Users lift this filter holder out of a robot vacuum's dust bin for cleaning. Datum: bin floor at the front of the filter slot; height up, depth along the airflow.

- Side guides: 100.4 mm apart, with front lips that overlap the holder by about 3 mm.
- Slot depth, lips to rear wall: 17.2 mm at the floor, 18.1 mm at 48 mm up. The rear wall leans back 0.5°.
- A soft lid seal presses down from 53.8 mm above the floor.
- Contents in flow order: mesh 0.5 mm, foam 4 mm, pleated element 96.35 x 50.65 x 8 mm, whose card rim is a light push fit.
- A 4 mm foam ring behind the holder seals against the rear wall, and needs 2.8 mm when squeezed.
- A clogged filter sees 1,200 Pa.
- Washable; 200,000 a year.

The holder must carry a 12.5 mm stack and stay pressed against a leaning wall. I mould an open box in ABS, which withstands washing, 100 x 54.3 mm and 14.45 mm deep. Its 1.8 mm rim surrounds the filters and gives the foam ring a seat.

The 1.6 mm front has three windows of 28 x 44.3 mm. They leave about three quarters of the filter area open, while two 3 mm bars hold back the mesh.

The slot widens upward, so a plain box would tip forward and loosen its seal at the top. Two small pads, 0.8 mm high, meet the guide lips there and keep the box parallel to the rear wall. Suction helps: 1,200 Pa over the whole face pushes it onto the seal with 6.5 N. The sides have 0.5° of draft, and the box opens from a simple two-plate mould.

The part in build123d (millimetres):

```python
"""Filter frame. The origin is the middle of its front face; z runs along the airflow, and y points down."""

from build123d import *

SKIN = 2.5
DRAFT, DEEP_DRAFT = 1, 0.6  # degrees, where no other draft is given; the box has 0.5
BIN_Z = 13.2
BIN_TOP = 70
FILTER_X = 50
FILTER_DEPTH = 14.45
CUT = Mode.SUBTRACT


def rect(x0, x1, y0, y1, corner=0):
    with BuildSketch(mode=Mode.PRIVATE) as sketch:
        with Locations(((x0 + x1) / 2, (y0 + y1) / 2)):
            Rectangle(abs(x1 - x0), abs(y1 - y0))
        if corner:
            fillet(sketch.vertices(), corner)
    return sketch.sketch


def centred(length, width, corner=0, at=(0, 0)):
    return rect(at[0] - length / 2, at[0] + length / 2, at[1] - width / 2, at[1] + width / 2, corner)


def both(sketch):
    return [sketch, sketch.mirror(Plane.YZ)]


def drafted(sketch, start, end, draft=None):
    """Extrusions from one level to another that narrow by their draft; those to 3 mm have none."""
    height = abs(end - start)
    if draft is None:
        draft = 0 if height < 3.01 else DRAFT if height < 20 else DEEP_DRAFT
    solids = []
    for face in [face for each in (sketch if isinstance(sketch, list) else [sketch]) for face in each.faces()]:
        solid = Solid.extrude(face.translate((0, 0, start)), (0, 0, end - start))
        if draft:
            walls = [wall for wall in solid.faces() if abs(wall.normal_at().Z) < 0.5]
            solid = solid.draft(walls, Plane((0, 0, start), z_dir=(0, 0, end - start)), draft)
        solids.append(solid)
    return solids


def pad(sketch, start, end, draft=None, mode=Mode.ADD, on=Plane.XY):
    add([solid.moved(on.location) for solid in drafted(sketch, start, end, draft)], mode=mode)


def pocket(sketch, start, end, draft=None, on=Plane.XY):
    pad(sketch, start, end, draft, CUT, on)


FILTER_H = BIN_TOP - BIN_Z - SKIN

with BuildPart() as part:
    pad(centred(2 * FILTER_X, FILTER_H, 1.5), FILTER_DEPTH, 0, 0.5)
    pad(both(rect(FILTER_X - 2.4, FILTER_X - 0.4, 5 - FILTER_H / 2, 8 - FILTER_H / 2)), 0, -0.8)  # pads that bear on the guides
    pocket(centred(2 * FILTER_X - 3.6, FILTER_H - 3.6, 1), FILTER_DEPTH, 1.6, 0.5)
    pocket([centred(28, FILTER_H - 10, 2, (x, 0)) for x in (-31, 0, 31)], 0, 1.6)

result = part.part
```
